On this ion pump, two magnet yokes of 13 kg each slide on from the sides and come off again for hot bakes. Each needs a guide above and one below the body's flat pocket. One design should serve all four places, so 2,000 a year.

Measure outward from the pump's vertical axis. The guide sits on a stainless plate 52.3 mm wide that ends at 175.5 mm. The yoke's inner surface runs 3.65 mm off that plate. Its side walls are 119.3 mm apart inside, and its end wall stops at 189.6 mm. Trim plates reach out to 74.3 mm.

Four screws through the yoke's back wall hold it. They enter threaded blocks on the guides, 12 mm wide, 12 mm long and 10 mm high, centred at 146 and 163 mm and touching that wall.

An upper guide carries the whole yoke, 128 N. It works in air, at up to 350 °C with the yoke on and 450 °C without.

The guide must steer a heavy yoke in a 3.65 mm gap and hold its screw blocks. It is laser cut and bent from 3.04 mm 304L, which leaves 0.6 mm for sliding and welds to the stainless body.

It is a T. The 40 mm stem leaves about 6 mm of plate on each side for a weld. The wings, 118.3 mm wide, steer the yoke with 1 mm of play in all. They hide the plate's edges, so a 22 x 36 mm window gives a second place to weld.

If all 128 N sat on one wing's tip, 33 mm beyond the plate, the stress would be 128 x 33 / (40 x 3.04²/6) = 69 MPa.

The outer 12 mm slope 2.5 mm toward the body and narrow by 5 mm a side, so the yoke finds its way on. Each wing has two notches 12.4 mm wide for the blocks. Because both wings have them, one part fits above, below, left and right.

The part in CadQuery (millimetres):

```python
"""Yoke guide."""

import math

import cadquery as cq

YOKE_T = 6.35
WALL_T = 3.04
DEPTH = 132
YOKE_X = 75  # the yokes' mouths
CUT_PLAY = 0.4
GUIDE_FROM, GUIDE_W, WING_X, GUIDE_PLAY = YOKE_X + 1, 40, 136, 1
WING_W = DEPTH - 2 * YOKE_T - GUIDE_PLAY
RAMP_X, RAMP_L, RAMP_H, RAMP_R, RAMP_SIDE = 176, 12, 2.5, 4, 5
WINDOW_X, WINDOW_L, WINDOW_W = 152, 22, 36  # the guide is welded in this window and along its stem
BLOCK_X = (146, 163)
BLOCK_W = 12
BLOCK_L = 12


def mirrored(half):
    """A line that is symmetric about its second axis, from its right half."""
    return [(-u, v) for u, v in reversed(half)] + half


def bent_sheet():
    """The sheet at its full depth, bent down at the ramp at inside radius RAMP_R."""
    angle = math.atan2(RAMP_H, RAMP_L)
    shift = WALL_T / 2 * math.tan(angle / 2)
    dx, dz = WALL_T / 2 * math.sin(angle), WALL_T / 2 * math.cos(angle)
    end_x, end_z = RAMP_X + RAMP_L, WALL_T / 2 - RAMP_H
    return (
        cq.Workplane("XZ")
        .polyline([
            (GUIDE_FROM, 0),
            (RAMP_X - shift, 0),
            (end_x - dx, end_z - dz),
            (end_x + dx, end_z + dz),
            (RAMP_X + shift, WALL_T),
            (GUIDE_FROM, WALL_T),
        ])
        .close()
        .extrude(DEPTH / 2, both=True)
        .edges(cq.selectors.NearestToPointSelector((RAMP_X, 0, WALL_T)))
        .fillet(RAMP_R + WALL_T)
        .edges(cq.selectors.NearestToPointSelector((RAMP_X, 0, 0)))
        .fillet(RAMP_R)
    )


def guide_plan(end):
    """The guide's outline as far as x = end. Both wings are notched for bosses, so that it serves above and below."""
    half = [(WING_W / 2 - RAMP_SIDE, end), (WING_W / 2, RAMP_X), (WING_W / 2, WING_X), (GUIDE_W / 2, WING_X), (GUIDE_W / 2, GUIDE_FROM)]
    notches = (
        cq.Workplane("XY")
        .pushPoints([(x, y) for x in BLOCK_X for y in (-WING_W / 2, WING_W / 2)])
        .rect(BLOCK_W + CUT_PLAY, 2 * BLOCK_L)
        .extrude(2 * WALL_T, both=True)
    )
    window = (
        cq.Workplane("XY", origin=(WINDOW_X, 0, 0))
        .rect(WINDOW_L, WINDOW_W)
        .extrude(2 * WALL_T, both=True)
        .edges("|Z")
        .fillet(5)
    )
    return (
        cq.Workplane("XY")
        .polyline([(x, y) for y, x in mirrored(half)])
        .close()
        .extrude(2 * WALL_T, both=True)
        .cut(notches)
        .cut(window)
    )


guide_end = RAMP_X + RAMP_L + WALL_T / 2 * math.sin(math.atan2(RAMP_H, RAMP_L))

result = bent_sheet().intersect(guide_plan(guide_end))
```
